In a twin-tube oil damper for a stepper, oil passes between the inner tube and the space around it. A loose spring-steel disc shuts on the downstroke, so that oil leaves only through the disc's bleed, and lifts on the upstroke. The part wanted is that disc's seat.

Radii are from the damper's axis, heights from the part's underside.

- Inner tube: 24 mm bore, 27 mm outside. Its foot is opened to 25 mm for 4 mm, and should stand 1.5 mm up. It is clamped against the part with 2 kN when the damper is closed.
- Disc: 24.8 mm across, 10 mm hole, 0.25 mm thick, with a 0.5 mm bleed at 7.2 mm radius. It may turn, and needs about 0.75 mm of lift under the tube's shoulder.
- Outer tube: 33 mm bore.
- Beneath: a plug that supports the part inside 5 mm and outside 15 mm radius, with an oil channel between.
- Pressure above the part: up to 58 bar.
- Quantity: 100,000 a year.

The seat needs many holes but no cross holes, which suits pressed and sintered steel: ports and notches all lie along the pressing axis and come out of the die finished.

A flange 32.7 mm across and 1.5 mm thick carries the inner tube. Four notches in its rim reach in to 13.65 mm radius, just outside the tube, and let oil down to the channel. From there it rises through four 2.5 mm ports at 7.2 mm radius.

A plug, 25.09 mm across and 3 mm high, presses into the tube's 25 mm foot. It leaves 1 mm below the shoulder, so the disc can lift 0.75 mm. A ring groove, 0.8 mm deep, joins the ports at the top. The disc's bleed therefore always lies over oil, however the disc has turned.

The part is 4.5 mm thick, and 3.7 mm under the groove. As a strip across the 9 to 10 mm channel, it sees roughly 30 to 40 MPa under the groove at 58 bar with the ports allowed for.

The flange is the weakest section, as its 1.5 mm alone bridges the channel's outer 2.5 mm. Of the pressure's 43.5 N per mm of strip, the outer support takes 16.3 N. At the plug's edge that bends the flange with 16.3 x 2.5 = 41 Nmm per mm, or about 110 MPa. The inner tube's 2 kN adds about 100 MPa, so the flange sees roughly 210 MPa. A copper-carbon sintered steel that yields at about 300 MPa bears this; plain sintered iron does not.

The part in CadQuery (millimetres):

```python
"""Foot valve. Its underside lies at z = 21.5, as z is measured from the middle of the damper's lower eye."""

import cadquery as cq

INNER_LOW = 23
SEAT_D = 25
BASE_TOP = 21.5
FOOT_TOP = 26
FOOT_PLUG_D = SEAT_D + 0.09
FOOT_NOTCH = 5.4
PORT_R = 7.2
PORTS = 4
PISTON_PORT = 2.5
SPIGOT_D = 32.7


r, plug, top = SPIGOT_D / 2, FOOT_PLUG_D / 2, FOOT_TOP
valve = (
    cq.Workplane("XZ")
    .polyline([
        (0, BASE_TOP), (r, BASE_TOP), (r, INNER_LOW), (plug, INNER_LOW), (plug, top - 0.4), (plug - 0.2, top - 0.4), (plug - 0.6, top),
        (PORT_R + 1.5, top), (PORT_R + 1.3, top - 0.8), (PORT_R - 1.3, top - 0.8), (PORT_R - 1.5, top), (0, top),
    ])
    .close()
    .revolve(360, (0, 0, 0), (0, 1, 0))
)
valve = (
    valve.copyWorkplane(cq.Workplane("XY", origin=(0, 0, top)))
    .polarArray(PORT_R, 0, 360, PORTS)
    .hole(PISTON_PORT)
    .polarArray(r, 180 / PORTS, 360, PORTS)
    .hole(FOOT_NOTCH)
)

result = valve
```
